A flange motor of 2 N m and 1,750 rpm drives the input disc of a traction drive through this part, with no separate coupling. Measured inward from the motor's face, its 15.875 mm shaft reaches 52.3 mm, with a 4.76 mm key from 16.3 to 51.3; two 25 x 47 x 12 ball bearings start at 10.5 and 44.5, a 25 mm lip seal runs from 59.5 to 66.5, a thrust bearing of 20 mm bore from 71.5 to 85.5, and the disc, also of 20 mm bore with a 6 x 14 mm key, from 85.5 to 102.7. Another shaft's end stands at 104.5 mm, and the motor's shaft must be locked through a side opening at 33.5 mm; 800 are needed a year.

The motor's shaft has to end inside this one, so the motor half is a socket, 15.9 mm across and 47 mm deep, and the disc half is solid. The wall over the keyway's corners is only 2.1 mm at the bearing seat nearer the motor, which is enough for 2 N m.

A slotting tool needs somewhere to run out in a blind bore. A relief groove 13 mm long near the floor provides it, and the key's tip lies free there. The groove is 21.2 mm across because the keyway's corners reach 20.9; in a groove of 20.6 mm, the tool would strike 0.14 mm of steel at each corner. That leaves 1.9 mm of wall under the bearing farther from the motor, still enough for 2 N m. Over 20 mm of key still drives.

Between the bearings the shaft swells to a 31 mm collar. It spaces their inner rings and gives an M5 set screw about 5 mm of thread above the key.

The material is C45, turned and bored. The seal's track is hardened, and the seats are ground in one holding so that they run true together.

CAD program (CadQuery, mm):

```python
"""Input shaft.

Its axis is z, which rises toward the motor; the motor's face stands at z = 121.5.
The cones named below are those that the disc drives; they fix where the disc, and so this shaft's nose, ends.
"""

from math import cos, radians, sin, tan
import cadquery as cq

TIGHT = 0.01
APEX = 17
CONE_ANGLE = 66
CONE_R = 23
CONE_RIM = 2.5
NECK_R = 9.5
NECK_FILLET = 3.65
CONE_H = CONE_R / tan(radians(CONE_ANGLE))
UNDERSIDE = CONE_H + CONE_RIM
RING_R = 55
NOSE_FILLET, NECK_ANGLE = 3.5, 46  # where the three forces on a cone meet in one point at top speed
NIP = 0.04  # the preloaded discs are drawn this far into the cones
SHAFT_D = 15.875
INCH_KEY, INCH_KEY_FLOOR = 4.76, 5.2
IN_JOURNAL = 25
IN_WIDTH = 12
BEARING_F = 65
BEARING_E = 99
IN_NOSE_D = 20
COLLAR_R = 15.5
SET_SCREW_Z = 88
SOCKET_FLOOR = 66
DISC_KEY, DISC_KEY_L, DISC_KEY_Z, DISC_KEY_FLOOR = 6, 14, APEX + 11, 6.5
SOCKET_KEY_TOP = INCH_KEY_FLOOR + INCH_KEY + 0.2


def on_cone(radius, depth):
    """(r, z) about the main axis of a point on a cone: radius counts outward from its axis, depth from its tip."""
    s, c = sin(radians(CONE_ANGLE)), cos(radians(CONE_ANGLE))
    return (RING_R - depth * s + radius * c, -depth * c - radius * s)


NECK_TRACK = (NECK_R + NECK_FILLET * (1 - cos(radians(NECK_ANGLE))), UNDERSIDE + NECK_FILLET * (1 - sin(radians(NECK_ANGLE))))
INPUT_TRACK = on_cone(-NECK_TRACK[0], NECK_TRACK[1])
NOSE_Z = INPUT_TRACK[1] + (NOSE_FILLET - NIP) * sin(radians(CONE_ANGLE - NECK_ANGLE))
DISC_FRONT = NOSE_Z - NOSE_FILLET
IN_R = (IN_JOURNAL + TIGHT) / 2
IN_NOSE, IN_END, IN_NOSE_R, SOCKET_R = APEX + DISC_FRONT + 0.4, BEARING_E + IN_WIDTH + 2, IN_NOSE_D / 2 - 0.01, SHAFT_D / 2 + 0.015
INPUT_SHAFT = [
    (0, IN_NOSE), (IN_NOSE_R - 0.5, IN_NOSE), (IN_NOSE_R, IN_NOSE + 0.5), (IN_NOSE_R, 51), (11, 51), (IN_R, 54.5), (IN_R, BEARING_F + IN_WIDTH),
    (COLLAR_R, BEARING_F + IN_WIDTH), (COLLAR_R, BEARING_E), (IN_R, BEARING_E), (IN_R, IN_END - 0.8), (IN_R - 0.8, IN_END),
    (SOCKET_R, IN_END), (SOCKET_R, SOCKET_FLOOR), (0, SOCKET_FLOOR)]
KEYWAY_RELIEF = (10.6, 68, 81)  # the slotting tool runs out in this recess, clear of the keyway's corners at 10.44; the key's tip lies free in it

shaft = cq.Workplane("XZ").polyline(INPUT_SHAFT).close().revolve(360, (0, 0, 0), (0, 1, 0))

disc_keyseat = (
    cq.Workplane("YZ", origin=(DISC_KEY_FLOOR, 0, DISC_KEY_Z))
    .slot2D(DISC_KEY_L, DISC_KEY, 90)
    .extrude(DISC_KEY)
)

relief_r, relief_start, relief_end = KEYWAY_RELIEF
relief = cq.Workplane("XY", origin=(0, 0, relief_start)).circle(relief_r).extrude(relief_end - relief_start)

keyway = cq.Workplane("XY", origin=(0, 0, relief_end)).box(
    SOCKET_KEY_TOP, INCH_KEY, IN_END - relief_end, centered=(False, True, False)
)

set_screw = cq.Workplane("YZ", origin=(COLLAR_R, 0, SET_SCREW_Z)).circle(5 / 2).extrude(-10)

result = shaft.cut(disc_keyseat).cut(relief).cut(keyway).cut(set_screw)
```
